Where a floor robot's side brush shaft leaves its gear case, hair and fine dust try to creep in along the shaft. The shaft is 6 mm thick and turns at 200 rpm. Above is the case's flat end face, 28 mm across with a 6.2 mm bore; below, turning with the shaft, is the end of the brush hub's boss, 9.2 mm across, inside a shell of 23 mm inner diameter. The gap between the two is 1 mm, and the shaft's end play changes it by 0.2 mm either way. Design the seal for this gap, with little drag, for 60,000 robots a year.

At 200 rpm on a dusty shaft, a rubber lip would cost torque and wear. Felt drags little, holds some grease and catches dust in its fibres.

The gap varies from 0.8 to 1.2 mm. I take 1.2 mm felt, so it just touches at the widest and is squeezed by a third at the narrowest. A thinner one would leave a way in whenever the brush sags.

The bore is 6.2 mm, a tenth clear of the shaft all round, so the washer slips on without fraying. The outside is 16 mm. That covers the 9.2 mm boss with 3.4 mm to spare, which makes the path for hair longer, and stays 3.5 mm clear of the hub's shell. It is a plain ring, cut from sheet with a steel-rule die.

CAD program (build123d, mm):

```python
"""Felt washer."""

from build123d import *

OUTPUT_D = 6


def discs(points, d):
    with BuildSketch() as sketch:
        with Locations(*points):
            Circle(d / 2)
    return sketch.sketch


def disc(d, x=0, y=0):
    return discs([(x, y)], d)


def straight(sketch, z0, z1, mode=Mode.ADD, plane=Plane.XY):
    """Feature: an extrusion without draft, for seats, teeth and low walls."""
    extrude((plane.offset(z0).location * sketch).faces(), amount=abs(z1 - z0), dir=plane.z_dir * (1 if z1 > z0 else -1), mode=mode)


with BuildPart() as washer:
    straight(disc(16) - disc(OUTPUT_D + 0.2), 0, 1.2)

result = washer.part
```
